Upper deck of a spraying drone's frame. Arms leave at 0, 90, 180 and 270 degrees. Datum: the centre.

- Arm clamps: M3 screws at radii 179 and 225 mm, 21.5 mm each side of every arm's axis.
- Spacers: M3 screws 150 mm out along each arm and 63 mm to each side.
- Four 2 mm walls, mid-planes 181 mm out at 45 degrees to the arms, each with 20 mm tabs at -95, 0 and 95 mm.
- Antenna mast: three M3 on a 23 mm circle about (0, 163), at 30, 150 and 270 degrees. Fitted before closing.
- Battery tray: M3 at x = ±52, y = -56, 0 and 112. Battery plug: M3 at (-43.1, -119.5) and (-13.4, -149.2). Both come off with the frame closed.
- Antenna lead: a 13 mm grommet at (-24, 148).
- Arm load: 55 N m, shared with a lower plate.
- Outdoors, pesticide mist. 500 a year.

Everything here is a flat pattern of holes, so the plate is routed from 2.5 mm 7075-T6 and anodised against the mist. A laser would leave fine cracks along the edges of this alloy, and the arms' shaking could make them grow. A 2 mm cutter passes through the narrowest slots. There is no form to tool up for.

The outline follows the fixings. It is a square 370 mm across, turned 45 degrees to the arms, with its corners cut off 236 mm from the centre. That leaves the outermost clamp screws 11 mm from the edges.

Clamp, spacer and mast screws get 3.4 mm clearance holes. The tray and the plug must come off while the underside is out of reach, so their eight holes are 4.2 mm, for self-clinching M3 nuts. Sheet this hard needs the hardened kind.

The wall tabs drop into slots 25 x 2.4 mm. Their round ends leave 22.6 mm straight for a 20 mm tab. The slots leave a rim of about 3 mm to the plate's edge, which only has to locate the walls. Corners are rounded to 4 mm.

CAD program (build123d, mm):

```python
"""Top plate."""

import math
from build123d import *

ARM_ANGLES = (0, 90, 180, 270)
BODY_ANGLE = 45  # hull coordinates: u to starboard, v forward, turned so far from x and y
M3_CLEAR = 3.4
CLINCH = {3: (4.2, 6.3, 1.5), 4: (5.4, 7.9, 2), 5: (6.4, 8.7, 2)}  # self-clinching nuts: hole, body, its height
PLATE_T = 2.5
PLATE_TIP, TIP_HALF, PLATE_CORNER = 236, 26, 4
WALL_R = 180
WALL_T = 2
TAB_AT = (-95, 0, 95)
SLOT_L, SLOT_W = 25, 2.4
CLAMP_R = (179, 225)
CLAMP_PITCH = 43
SPACER_AT = (150, 63)
PACK_SCREW_X, PACK_SCREW_Y = 52, (-56, 0, 112)
PLUG_AT = (-104, -75)
PLUG_EARS = 21
MAST_Y = 163
FOOT_PCD = 23
FOOT_ANGLES = (30, 150, 270)
GPS_LEAD_AT = (-24, 148)
GROMMET_HOLE = 13
CUT = Mode.SUBTRACT


def turn(angle, x, y=0):
    c, s = math.cos(math.radians(angle)), math.sin(math.radians(angle))
    return (x * c - y * s, x * s + y * c)


def circle_of(pcd, angles=(45, 135, 225, 315)):
    return [turn(a, pcd / 2) for a in angles]


def hull(u, v, *z):
    """Hull coordinates as the product's."""
    return (*turn(BODY_ANGLE, u, v), *z)


def bends(points, radii):
    """The corners of a run, each rounded: (start, middle, end) of its arc, and the ways in and out."""
    points = [Vector(p) for p in points]
    radii = radii if isinstance(radii, (list, tuple)) else [radii] * (len(points) - 2)
    for a, b, c, r in zip(points, points[1:], points[2:], radii):
        into, out = (b - a).normalized(), (c - b).normalized()
        half = math.radians(into.get_angle(out)) / 2
        leg = r * math.tan(half)
        yield b - into * leg, b + (out - into).normalized() * (r / math.cos(half) - r), b + out * leg, into, out


def rounded_outline(points, radii):
    """A closed outline with a radius at each corner."""
    arcs = list(bends([points[-1], *points, points[0]], radii))
    return Face(Wire([edge for this, following in zip(arcs, arcs[1:] + arcs[:1])
                      for edge in (Edge.make_three_point_arc(*this[:3]), Edge.make_line(this[2], following[0]))]))


PLATE_OUTLINE = [turn(a, PLATE_TIP, s * TIP_HALF) for a in ARM_ANGLES for s in (-1, 1)]
CLAMP_BOLTS = [turn(a, r, s * CLAMP_PITCH / 2) for a in ARM_ANGLES for r in CLAMP_R for s in (-1, 1)]
SPACERS = [turn(a, SPACER_AT[0], s * SPACER_AT[1]) for a in ARM_ANGLES for s in (-1, 1)]
MAST_SCREWS = [(x, MAST_Y + y) for x, y in circle_of(FOOT_PCD, FOOT_ANGLES)]
PLUG_SCREWS = [hull(PLUG_AT[0] - 11, PLUG_AT[1] + s * PLUG_EARS) for s in (-1, 1)]
WALL_SLOTS = [(*turn(a + BODY_ANGLE, WALL_R + WALL_T / 2, t), a + BODY_ANGLE + 90, SLOT_L, SLOT_W) for a in ARM_ANGLES for t in TAB_AT]
PACK_SCREWS = [(s * PACK_SCREW_X, y) for s in (-1, 1) for y in PACK_SCREW_Y]
TOP_HOLES = {M3_CLEAR: CLAMP_BOLTS + SPACERS + MAST_SCREWS, CLINCH[3][0]: PLUG_SCREWS + PACK_SCREWS, GROMMET_HOLE: [GPS_LEAD_AT]}
outline = rounded_outline(PLATE_OUTLINE, PLATE_CORNER)
thickness = PLATE_T
holes = TOP_HOLES
slots = WALL_SLOTS

with BuildPart() as part:
    with BuildSketch():
        add(outline)
        for d, places in holes.items():
            with Locations(*places):
                Circle(d / 2, mode=CUT)
        for x, y, angle, length, width in slots:
            with Locations((x, y)):
                SlotOverall(length, width, rotation=angle, mode=CUT)
    extrude(amount=thickness)

result = part.part
```
